We need the floor of a control cabinet: it joins the side walls at the foot and holds the cabinet down. Measure from the footprint's centre, x forward, y right, z up from the foundation.

The walls are 3 mm steel sheet with inner faces at y ±454 and notches 16.4 wide and 3 high at x ±152. Their edges turn inward at x ±209.5 (outer faces) and leave openings 824 wide in front and 844 behind. The back sheet lies on the rear, held by two M6 screws from outside at y ±185, z 22. An earth wire crosses at z 75, so stay below 60.

Four M12 foundation bolts stand at x ±140, y ±380. With its door open the cabinet has 216 N·m left against tipping forward; it must also take a 100 N pull at 2.4 m. Indoors, 150 a year.

A 100 N pull at 2.4 m gives 240 N·m, 24 more than the cabinet's own weight resists. The rear bolts are 0.35 m behind the front edge, so together they hold about 70 N. That is little for 3 mm S235, which also welds to the steel walls. The sheet is laser-cut and folded twice.

- Tabs 16 wide enter the walls' notches with 0.4 mm of play and end flush outside, so the parts locate themselves for welding.
- The front and rear flanges, 45 high, fill the two openings with 0.5 mm to spare at each end. The sheet's corners run on behind the walls' turned edges.
- Reliefs 3 mm wide at the flanges' ends reach 2 mm past the bends, so the folds don't tear the corners.
- Two 8.7 mm holes in the rear flange take clinch nuts, so the back's screws go in from outside and nobody has to hold a nut inside.
- The 15 mm anchor holes let each M12 bolt stand 1.5 mm off its place.

CAD program (CadQuery, mm):

```python
"""Floor."""

import cadquery as cq

WIDTH = 914
DEPTH = 419
SHEET, BEND = 3, 3
WALL = WIDTH / 2 - SHEET  # inner face of a side
FLANGE, REAR_FLANGE, SEAM = 45, 35, 0.5  # widths of the walls' turned edges, front and rear; the first is also the height of the floor's flanges
BACK_SCREW_LINE = 22
BACK_SCREW_PITCH = 370
TAB = 16
FLOOR_TABS = 304
ANCHORS, ANCHOR_HOLE = (280, 760), 15
CLINCH_SHANK = (8.7, 0.9)
ON = (True, True, False)


def bent(end, thickness, radius):
    """Section of a bent strip: from the middle of the floor up the flange at one end, radius is the inner one."""
    outer = radius + thickness
    face = DEPTH / 2
    return (
        cq.Workplane("XZ")
        .moveTo(0, 0)
        .lineTo(end * (face - outer), 0)
        .tangentArcPoint((end * outer, outer))
        .lineTo(end * face, FLANGE)
        .lineTo(end * (face - thickness), FLANGE)
        .lineTo(end * (face - thickness), outer)
        .tangentArcPoint((-end * radius, -radius))
        .lineTo(0, thickness)
        .close()
    )


# Floor: outer face z = 0, a flange between the walls' turned edges at front and rear
relief = SHEET + BEND + 2
spans = {1: WIDTH / 2 - FLANGE - SEAM, -1: WIDTH / 2 - REAR_FLANGE - SEAM}

floor = (
    cq.Workplane("XY")
    .box(DEPTH - 2 * SHEET - SEAM, 2 * WALL, SHEET, centered=ON)
    .edges("|Z")
    .fillet(BEND + 1)
)
for end, span in spans.items():
    notch = (
        cq.Workplane("XY")
        .center(end * DEPTH / 2, 0)
        .rect(2 * relief, 2 * (span + SHEET))
        .extrude(SHEET)
    )
    floor = floor.cut(notch)

tabs = cq.Workplane("XY").rarray(FLOOR_TABS, 2 * WALL, 2, 2).rect(TAB, 2 * SHEET).extrude(SHEET)
floor = floor.union(tabs)

for end, span in spans.items():
    floor = floor.union(bent(end, SHEET, BEND).extrude(span, both=True))

back_holes = (
    cq.Workplane("YZ")
    .workplane(offset=-DEPTH / 2)
    .pushPoints([(side * BACK_SCREW_PITCH / 2, BACK_SCREW_LINE) for side in (-1, 1)])
    .circle(CLINCH_SHANK[0] / 2)
    .extrude(SHEET)
)
anchor_holes = cq.Workplane("XY").rarray(*ANCHORS, 2, 2).circle(ANCHOR_HOLE / 2).extrude(SHEET)

result = floor.cut(back_holes).cut(anchor_holes)
```
